- Hollow shaft that carries water to a nozzle elbow and tilts it. It turns slowly, half a turn at most.
- Datum: the worm wheel's middle; z toward the elbow, mm.
- Bearings 45 × 58 × 7 at z −20 to −13 and 13 to 20. The wheel's hub lies between them, bore 45.1, with a keyway for a 6 × 6 × 22 key.
- A sleeve, bore 45.1, follows from z 20 to 72.
- Running O-ring at z −36.5 to −32.5 in a fixed bush that ends at z −41. Its diameter is free up to 45. The fixed housing round bush and shaft is bored 50 from z −41 to −20.
- Elbow socket from z 72: bore 44 for 15.5, then 42 to a depth of 27.5. Two opposite M8 screws at z 81 reach in to a radius of 19. An O-ring 37 × 3 seals the inner step.
- Water at 8 bar, sometimes 12; 3 L/s; 55 N m peak.
- 100 a year.

Water pushes the shaft out along its axis, so the running seal should be small. On a 32 mm nose the thrust at 12 bar is 965 N; on the full 45 mm it would be 1,910 N.

I turn it from hollow 304 bar, which stands in water without a coating that the O-ring could wear off. A 49 mm collar at z −24 to −20 stops the first bearing. Past the second bearing the shaft is slightly thinner, so the parts slide on easily.

The bore is 26 mm in the nose, leaving 3 mm of wall, and stays so to z 10. That keeps about 6 mm under the key seat. Beyond it the bore opens to 32 mm. At 55 N m the key's side sees 2,440 N. In the shaft that falls on 56 mm², 44 MPa; in the wheel's hub, where only 2.5 mm of the key bears, on 40 mm², 61 MPa.

Two 8.5 mm pockets take the elbow's screws, so torque doesn't rely on friction. The seal groove lies on the smaller step, clear of the screw holes.

CAD program (build123d, mm):

```python
"""Tilt spindle."""

from build123d import *

SIDES = (-1, 1)
TIGHT = 0.005  # interference on the radius of a small bearing journal; this one, of 45 mm, takes 1.5 times as much
SWIVEL_BEARING = (45, 58, 7)
HUB_Z = 13
SEAT_Z = HUB_Z + SWIVEL_BEARING[2]
SEAL_D, SEAL_L, DOG_AT, DOG_R, DOG_POCKET = 50, 20, 9, 19, 8.5
NOSE_D, NOSE_BORE, WATERWAY, WATERWAY_FROM = 32, 26, 32, 10  # sealed on 32, the water's thrust is 640 N at 8 bar and 970 N at 12
SOCKET_D, SOCKET_L, SOCKET_SEAL, SOCKET_STEP = 44, 27, 42, 15.5
SWIVEL_KEY = (6, 6, 22, 3.5)
TILT_OUT = 72
TOP = (Align.CENTER, Align.CENTER, Align.MAX)


def half_section(*points):
    """The face that is revolved about z, from (r, z) corners; a third number chamfers that corner."""
    outline = []
    for before, (r, z, *cut), after in zip(points[-1:] + points, points, points[1:] + points[:1]):
        here = Vector(r, 0, z)
        outline += [here + (Vector(p[0], 0, p[1]) - here).normalized() * cut[0] for p in (before, after)] if cut else [here]
    return Face(Wire.make_polygon(outline))


def holes(plane, spots, d, depth):
    with Locations(plane), Locations(*spots):
        Cylinder(d / 2, depth, align=TOP, mode=Mode.SUBTRACT)


def key_seat(r, z, key):
    """A seat for a DIN 6885 A key, on the +x side of a shaft."""
    with BuildSketch(Plane.YZ.offset(r - key[3])) as seat, Locations((0, z)):
        SlotOverall(key[2], key[0], rotation=90)
    extrude(seat.sketch, key[1], mode=Mode.SUBTRACT)


out = TILT_OUT

collar, journal, spigot, bore = SEAL_D / 2 - 0.5, SWIVEL_BEARING[0] / 2 + 1.5 * TIGHT, SOCKET_D / 2 - 0.03, WATERWAY / 2
land, groove, back, step, end = SOCKET_SEAL / 2 - 0.05, SOCKET_SEAL / 2 - 2.5, -SEAT_Z - SEAL_L, out + SOCKET_STEP - 0.5, out + SOCKET_L
with BuildPart() as tube:
    revolve(half_section((NOSE_BORE / 2, back, 0.7), (NOSE_D / 2, back, 1), (NOSE_D / 2, -SEAT_Z - 4), (collar, -SEAT_Z - 4, 0.5), (collar, -SEAT_Z), (journal, -SEAT_Z), (journal, SEAT_Z + 1),
                         (journal - 0.03, SEAT_Z + 2), (journal - 0.03, out - 1), (spigot, out - 0.5), (spigot, step, 0.5), (land, step), (land, end - 7), (groove, end - 7), (groove, end - 3), (land, end - 3),
                         (land, end, 0.7), (bore, end, 1), (bore, WATERWAY_FROM + 6), (NOSE_BORE / 2, WATERWAY_FROM)), Axis.Z)
    key_seat(SWIVEL_BEARING[0] / 2, 0, SWIVEL_KEY)
    for way in SIDES:
        holes(Plane((way * journal, 0, out + DOG_AT), z_dir=(way, 0, 0)), [(0, 0)], DOG_POCKET, journal - DOG_R)

result = tube.part
```
